- Feeds live current, 10 A in total, to six switches in a row.
- Datum: centre of the first supply tab; x along the row, y toward the front of the strip.
- Six tabs at 42.5 mm pitch, each 0.8 (x) by 4.8 (y) mm, pointing down; soldered by hand.
- Seats in six plastic ribs, 0.9 mm thick at the seats, at 42.5 pitch from x −28.25: 4.7 wide, centred on y −9.75, 0.9 deep.
- Feed wire: 1.5 mm², hooked in near the left end, between the first rib and the first switch.
- Bare neutral metal: a strip with its edge at y 7.5, and fingers from it that reach back to y −3.9. Earth metal: edge at y −15.7. Keep 3 mm from both.
- Bare switched metal: a contact on each switch's load tab, its near edge 5.2 mm to the left of the supply tab's centre. If the rail touches it, that outlet stays live when switched off.
- 100,000 a year, indoors.

The seats lie behind the tabs, so this is a comb: a spine in the seats and a finger forward to each tab. It is blanked flat from 0.8 mm brass C260, with no bends to hold in tolerance.

**Spine.** 4.5 mm wide, 0.1 mm free on each side in its seat. Its 3.6 mm² carries 10 A at 2.8 A/mm².

**Fingers.** 3.5 mm wide, each with a slot 1.0 x 5.3 mm that drops over the tab. The metal beside the slot is 1.25 mm wide, wider than the sheet is thick, so it punches cleanly. The two sides together give 2.0 mm².

**Clearances.** The fingers end at y 3.9, 3.6 mm from the neutral strip. The spine's front edge is also 3.6 mm from the neutral fingers, and its back edge 3.7 mm from earth. The fingers pass the switched contacts at 3.45 mm.

**Feed.** A 2 mm eye at x −23 takes the wire.

CAD program (OpenSCAD, mm):

```openscad
// Switch rail. Feeds the six supply tabs from behind.

$fn = 96;

OUTLETS = 6;
PITCH = 42.5;
ROW_LENGTH = (OUTLETS - 1) * PITCH;
TAB_PITCH = 7;
TAB_T = 0.8;
SLOT = TAB_T + 0.2;
EYE_D = 2;
BAR_CORNER = 1;
RAIL_START = -PITCH / 2 - 2;
RAIL_FINGER = [3.5, 3.9];
SLOT_RUN = 4.3;
RAIL_T = 0.8;
RAIL_EYE = [-23, -9.75];
RAIL_SPINE = 4.5;

// The outline of a flat bar: a spine, and a finger for each outlet.
module comb(start, middle, spine, finger) {
    wide = finger[0];
    reach = finger[1];
    outer = middle - spine / 2;

    translate([start, outer])
        square([ROW_LENGTH + wide / 2 - start, spine]);
    for (k = [0 : OUTLETS - 1])
        translate([k * PITCH - wide / 2, outer])
            square([wide, reach - outer]);
}

// Rounds the outer and the inner corners of a flat shape.
module round_corners(r) {
    offset(r = r) offset(delta = -r)
        offset(r = -r) offset(delta = r)
            children();
}

module slot() {
    hull()
        for (y = [-1, 1] * SLOT_RUN / 2)
            translate([0, y])
                circle(d = SLOT);
}

// A comb with a slot for one tab of each switch; its fingers end 3.6 mm from the neutral strip
linear_extrude(RAIL_T)
    difference() {
        round_corners(BAR_CORNER)
            comb(RAIL_START - TAB_PITCH, RAIL_EYE[1], RAIL_SPINE, RAIL_FINGER);

        for (k = [0 : OUTLETS - 1])
            translate([k * PITCH, 0])
                slot();

        translate(RAIL_EYE)
            circle(d = EYE_D);
    }
```
